- Feeds water to fan nozzles that wet solar glass just ahead of a rotating brush, 1,100 mm long and 150 mm across.
- Datum: brush axis and mid-length. The bar's axis lies 59 mm ahead and 105.5 mm above.
- It is welded along the front edge of a 1,128 mm aluminium hood.
- Nozzles: 110 degree fans, 1 l/min at 3 bar. Each sits in a welded boss of 14.9 mm diameter. The nozzle tip is at least 140 mm from the glass along its aim.
- Supply: a welded socket, 17.9 mm in diameter, on top at mid-length.
- Ends: G1/2 screw plugs, removed for flushing.
- Water at up to 10 bar, often hard or dirty.
- 200 a year.

Dirty water calls for a straight bore that can be flushed from end to end. A 6063 tube, 25 mm outside with 3 mm walls, has a 19 mm bore, which is the tapping size for the G1/2 plugs. About 2 mm of wall remains outside the threads; at 10 bar that is 1 × 21 / (2 × 2) = 5 MPa.

The tube is sawn to the hood's 1,128 mm and drilled. At 140 mm a fan wets 2 × 140 × tan 55° = 400 mm. Four outlets at ±140 and ±420 mm therefore overlap by 120 mm and reach past both brush ends.

The outlets lean 15 degrees forward. Aimed straight down, the spray would pass 59 mm from the brush axis and hit the 75 mm bristles; leaning, it passes at 84 mm.

CAD program (build123d, mm):

```python
"""Spray bar. The origin is on the bar's own axis at mid-length, 59 ahead of the brush axis and 105.5 above it; -x is ahead, z is up."""

import math
from build123d import *

CUT = Mode.SUBTRACT
SIDES = (-1, 1)  # left, right
G12 = (20.955, 1.814)
HEAD_Y = 564
BAR_D = 25
BAR_WALL = 3
NOZZLE_Y, NOZZLE_AIM = (-420, -140, 140, 420), 15
OUTLET_D = 15
INLET_D = 18
BAR_THREAD = 15


def side_plane(y):
    """Square to the bar at y: sketch x is x, sketch y is z, the normal is -y."""
    return Plane.XZ.offset(-y)


def level(z):
    return Plane.XY.offset(z)


def rounds(plane, d, *spots):
    with BuildSketch(plane) as sketch:
        with Locations(*(spots or [(0, 0)])):
            Circle(d / 2)
    return sketch.sketch


def nozzle_seat(y, radius):
    way = Vector(-math.sin(math.radians(NOZZLE_AIM)), 0, -math.cos(math.radians(NOZZLE_AIM)))
    return Plane(Vector(0, y, 0) + way * radius, (0, 1, 0), way)


with BuildPart() as bar:
    extrude(rounds(Plane.XZ, BAR_D), HEAD_Y, both=True)
    extrude(rounds(Plane.XZ, BAR_D - 2 * BAR_WALL), HEAD_Y, both=True, mode=CUT)
    for s in SIDES:
        extrude(rounds(side_plane(s * HEAD_Y), G12[0]), s * BAR_THREAD, mode=CUT)
    extrude(rounds(level(2), INLET_D), BAR_D, mode=CUT)
    for y in NOZZLE_Y:
        extrude(rounds(nozzle_seat(y, 0), OUTLET_D), BAR_D, mode=CUT)

result = bar.part
```
